An air cylinder's piston is made of two equal halves, back to back, in a 63 mm bore. Design the half. z = 0 is the plane where they meet.

Between them they hold a ring magnet 56 × 40 × 3, a split guide ring 3 wide with a 1.5 mm wall, and an O-ring 10.5 × 1.5 round the rod's 10.47 mm pin. Each half carries one lip seal, 63 × 56 × 2.8. The rod's 16 mm shoulder and a flanged nut clamp the pair at z = 6.5 on either side, with 14 kN; blows add 7.5 kN.

The outer face strikes a rubber ring 42 × 25. In the hardest blow the end cap's rim, 58.6 mm inside, comes to z = 5.6.

Metal must not touch the bore, and the magnet is brittle and must carry no load. 10 bar, 0 to 80 °C; 4,000 halves a year.

Every running diameter has to share the rod's axis, so the half is turned from 6061-T6 bar in one chucking. The joint face points outward and is turned in that chucking too, since the magnet's groove and the O-ring's chamfer take their depth from it. Only the outer face and its edges are turned afterwards, once the half is parted off, with the joint face seated against the jaws.

The clamp force goes straight through the solid hub. The shoulder bears on 103 mm² there: 21.5 kN / 103 = 209 MPa, under the 240 MPa yield. The magnet lies in a groove 1.6 mm deep in each half, 0.2 mm longer in all than the ring, so it stays unloaded.

A rim of 59.9 mm carries the guide ring, which stands 0.45 mm above the 62 mm land and keeps metal off the bore. The seal's groove is 56 mm and 3 wide. Its outer flange is 58 mm and 1 thick: low enough to stretch the seal over, and small enough to dip inside the cap's rim.

A 1.5 mm chamfer at the hole's inner mouth makes half of the O-ring's room. It sets the squeeze, so it needs a tighter limit than the rest.

The part in CadQuery (millimetres):

```python
"""Piston half. z = 0 lies against the other half; the two grooves there shut the magnet in."""

import cadquery as cq

EDGE_BREAK = 0.3
LEAD_IN = 0.5
HALF_T = 6.5
PISTON_D = 62
PISTON_FLANGE_D, PISTON_FLANGE_T = 58, 1
PISTON_SEAL_ID = 56
PISTON_GROOVE_W = 3
MAGNET_OD, MAGNET_ID, MAGNET_T = 56, 40, 3
MAGNET_PLAY = 0.2  # to each wall of its groove, and in all along the axis
BAND_ID = 59.9
PISTON_HOLE_D, PISTON_RING_SEAT = 10.5, 1.5  # both chamfers make a three-cornered room for the O-ring
RIM_L = (MAGNET_T + MAGNET_PLAY) / 2
MAGNET_GROOVE_OD, MAGNET_GROOVE_ID = MAGNET_OD + 2 * MAGNET_PLAY, MAGNET_ID - 2 * MAGNET_PLAY
SEAL_HEEL = HALF_T - PISTON_FLANGE_T - PISTON_GROOVE_W


def half_section(*points):
    """A sketch through (diameter, z) points, to be revolved about Z."""
    return cq.Workplane("XZ").polyline([(d / 2, z) for d, z in points]).close()


half = (
    half_section((0, 0), (BAND_ID, 0), (BAND_ID, RIM_L), (PISTON_D, RIM_L), (PISTON_D, SEAL_HEEL), (PISTON_SEAL_ID, SEAL_HEEL),
                 (PISTON_SEAL_ID, HALF_T - PISTON_FLANGE_T), (PISTON_FLANGE_D, HALF_T - PISTON_FLANGE_T), (PISTON_FLANGE_D, HALF_T), (0, HALF_T))
    .revolve(360, (0, 0, 0), (0, 1, 0))
    .faces("<Z").edges().chamfer(EDGE_BREAK)
    .faces(">Z").edges().chamfer(LEAD_IN)
)

magnet_groove = cq.Workplane("XY").circle(MAGNET_GROOVE_OD / 2).circle(MAGNET_GROOVE_ID / 2).extrude(RIM_L)

half = (
    half.cut(magnet_groove)
    .faces(">Z").workplane(origin=(0, 0, 0)).hole(PISTON_HOLE_D)
    .faces(">Z").edges(cq.selectors.RadiusNthSelector(0)).chamfer(EDGE_BREAK)
    .faces("<Z").edges(cq.selectors.RadiusNthSelector(0)).chamfer(PISTON_RING_SEAT)
)

result = half
```
